- Purpose: the fixed half of a hose coupling on a toilet care machine. It passes waste, warm air, two water lines and a cable.
- Datum: port axis; z 0 on the rear panel bosses that it seats on, positive toward the hose; mm.
- Panel: 82 hole; bosses for 3.9 screws on radius 50 at 90°, 200° and 340°, joined by a ring rib 1.8 wide that ends level with them.
- Hose cuff: O-ring faces at z 54.5. Sockets for spigots of 42 at (0, 11), 21 at (0, −23.5) and 9 at (±18.5, −21); a cable socket for 14 at (25.5, −7.5).
- Collar: internal thread 80, pitch 4.
- Behind: hoses of 38 and 18 bore, M6 fittings for two water tubes, and a cable bung 10.
- Cable connector, pressed in from the hose side: soft TPE, round, 10 across with a flat, 24 long; flange 13 across and 2.8 thick.
- Solids of 33 must pass. Vacuum 13 kPa. Side pull 100 N at z 111.5.
- Urine, stool and disinfectant. 3,000 a year.

PP stands up to urine and disinfectant, and injection moulding forms all five passages in one piece. A split ring in the mould forms the outside thread: 1.5 turns, 1 mm high.

The waste bore tapers from 35.7 mm at the hose side to 34 mm at the back, so 33 mm solids pass. Each sealed spigot ends flush with the barrel, where its O-ring meets it, so one collar closes all four joints.

The side pull gives 100 × 0.1115 = 11.2 N m. At the root of the barrel, 81 mm outside and 72 mm inside, that is only 0.6 MPa. The flange and its screws are therefore what matters. The flange is 4.5 mm thick and 112 mm across, and bears on the panel's ring rib round the whole hole. The pull tips it, so one side presses on the rib and the other hangs on the screws. Over the 100 mm across the rib, one screw takes at most 11,150 / 100 = 112 N. With an arm of 50 − 40.5 = 9.5 mm and a strip of flange 20 mm wide, that is 112 × 9.5 / (20 × 4.5² / 6) = 16 MPa, about half of PP's yield strength.

The cable spigot stops 5 mm short to seat the connector's flange, and a flat in its bore sets the connector's angle. The small water nipples are tapped M6 in a jig after moulding.

CAD program (build123d, mm):

```python
"""Hose port. Threaded socket with the waste, air and two water spigots, and a cable spigot whose flatted hole holds the connector; the spigots locate the hose.
The brief's z 0, the flange's seat on the panel bosses, is z 54.5 here."""

import math
from build123d import *

UP = (0, 0, 1)
DOWN = (0, 0, -1)
SIDES = (1, -1)
CUT = Mode.SUBTRACT
WALL = 3
DEEP_DRAFT = 0.6
CLEAR_D = 4.8
THREAD_PITCH = 4
THREAD_H = 1
THREAD_TURNS = 1.5
THREAD_PLAY = 0.3
SMALL_TUBE = 6
TAP_DEPTH = 8.5
PORT_THREAD = 80
PORT_COIL = 100
PORT_FOOT = 50
PORT_LIP = 109
NIPPLE_END, PORT_FLANGE, PORT_WAIST = PORT_FOOT - 13, PORT_FOOT + 4.5, 74
WASTE_WAY, AIR_WAY, WIRE_WAY = (0, 11, 34, 42), (0, -23.5, 14.4, 21), (25.5, -7.5, 9, 14)
WATER_WAYS = [(s * 18.5, -21, 2.6, 9) for s in SIDES]
AIR_NIPPLE_END = PORT_FOOT - 30
SMALL_SPIGOT = 18
SOCKET_SEAT = PORT_LIP - 5
KEY_FLAT = 3.2
PORT_SCREWS = [(50 * math.cos(math.radians(a)), 50 * math.sin(math.radians(a))) for a in (90, 200, 340)]
SPIGOT_L = 22


def at(x=0, y=0, z=0, way=UP):
    """A work plane that faces the given way; its x is the product's x, or y on a side face."""
    return Plane((x, y, z), x_dir=(0, 1, 0) if way[0] else (1, 0, 0), z_dir=way)


def outline(points, plane=Plane.XY):
    """A polygon of (x, y) or (x, y, corner radius)."""
    area = sum(a[0] * b[1] - a[1] * b[0] for a, b in zip(points, points[1:] + points[:1]))
    face = Face(Wire.make_polygon([p[:2] for p in (points if area > 0 else points[::-1])]))
    for x, y, r in (p for p in points if len(p) == 3):
        face = face.fillet_2d(r, [face.vertices().sort_by_distance((x, y, 0))[0]])
    return plane * face


def half_section(points):
    """The (radius, z) outline of a round piece."""
    return outline(points, Plane.XZ)


def turned(points, plane=Plane.XY):
    return plane * Solid.revolve(half_section(points), 360, Axis.Z)


def post(d, h, plane=Plane.XY, draft=DEEP_DRAFT):
    """A round boss or core pin that narrows from its plane."""
    return Solid.make_cone(d / 2, d / 2 - slope(h, draft), h, plane)


def tapped(d, plane):
    """The hole for a push-in fitting: its thread, and the drill's run beyond."""
    return turned([(0, 0), (d / 2, 0), (d / 2, TAP_DEPTH), (d / 2 - 0.5, TAP_DEPTH), (d / 2 - 0.5, TAP_DEPTH + 2), (0, TAP_DEPTH + 2 + 0.3 * (d - 1))], plane)


def coil(d, z, male, y=0):
    """The rib of a moulded thread of that major diameter; it starts on +x at height z."""
    root, way = (d / 2 - THREAD_H, 1) if male else (d / 2 + THREAD_PLAY, -1)
    foot, crest = root - 0.6 * way, root + THREAD_H * way
    tooth = half_section([(foot, z - 1.25), (crest - 0.06 * way, z - 0.5), (crest, z), (crest - 0.06 * way, z + 0.5), (foot, z + 1.25)])
    return Pos(0, y) * Solid.sweep(tooth, Wire([Edge.make_helix(THREAD_PITCH, THREAD_PITCH * THREAD_TURNS, root, (0, 0, z))]), is_frenet=True)


def slope(h, draft=DEEP_DRAFT):
    return h * math.tan(math.radians(draft))


def wedge(plane, near, far, length):
    """A rib from the rectangle near (x0, x1, y0, y1) on its plane to the rectangle far."""
    x0, x1, y0, y1 = near
    frame = Plane(plane.from_local_coords((x0, y1, 0)), x_dir=plane.x_dir, z_dir=-plane.y_dir)
    return Solid.make_wedge(x1 - x0, length, y1 - y0, far[0] - x0, y1 - far[3], far[1] - x0, y1 - far[2], frame)


def key_flat(z0, z1, x=0, y=0, flat=KEY_FLAT):
    """The flat that sets the cable connector's angle."""
    return wedge(at(x, y, z0), (-3.8, 3.8, flat, 5.5), (-3.8, 3.8, flat + slope(z1 - z0), 5.5), z1 - z0)


drilled = True

floor, back, r = PORT_FOOT + WALL, PORT_FOOT - SPIGOT_L, PORT_THREAD / 2
with BuildPart() as port:
    revolve(half_section([(0, PORT_FOOT), (56, PORT_FOOT), (55.9, PORT_FLANGE), (r + 0.5, PORT_FLANGE), (r + 0.08, PORT_COIL - 6),
                          (r - THREAD_H + 0.08, PORT_COIL - 5), (r - THREAD_H - 0.06, PORT_LIP), (36.5, PORT_LIP), (35.95, floor), (0, floor)]), Axis.Z)
    add(coil(PORT_THREAD, PORT_COIL, True))
    x, y, bore, d = WASTE_WAY
    add(turned([(0, back), (19.2, back), (19.5, PORT_FOOT), (d / 2 + 0.5, PORT_FOOT), (d / 2 - 0.1, PORT_LIP), (0, PORT_LIP)], at(x, y)))
    add(turned([(0, back), (bore / 2, back), (bore / 2 + 0.85, PORT_LIP), (0, PORT_LIP)], at(x, y)), mode=CUT)
    for way in [AIR_WAY, WIRE_WAY] + WATER_WAYS:
        x, y, bore, d = way
        nipple, low = (SMALL_SPIGOT / 2 + 0.2, AIR_NIPPLE_END) if way is AIR_WAY else (5.5 if way in WATER_WAYS else d / 2 - 0.2, NIPPLE_END)
        tip = SOCKET_SEAT if way is WIRE_WAY else PORT_LIP
        add(turned([(0, low), (nipple - slope(PORT_FOOT - low), low), (nipple, PORT_FOOT), (d / 2 + 0.5, PORT_FOOT), (d / 2 - 0.1, tip), (0, tip)], at(x, y)))
        add(turned([(0, low), (bore / 2 + slope(PORT_WAIST - low), low), (bore / 2, PORT_WAIST), (bore / 2 + 0.35, PORT_LIP), (0, PORT_LIP)], at(x, y)), mode=CUT)
    add(key_flat(PORT_WAIST, SOCKET_SEAT, *WIRE_WAY[:2]))
    add([post(CLEAR_D, PORT_FLANGE - PORT_FOOT, at(x, y, PORT_FLANGE, DOWN)) for x, y in PORT_SCREWS], mode=CUT)
    if drilled:
        add([tapped(SMALL_TUBE, at(x, y, NIPPLE_END)) for x, y, _, _ in WATER_WAYS], mode=CUT)

result = port.part
```
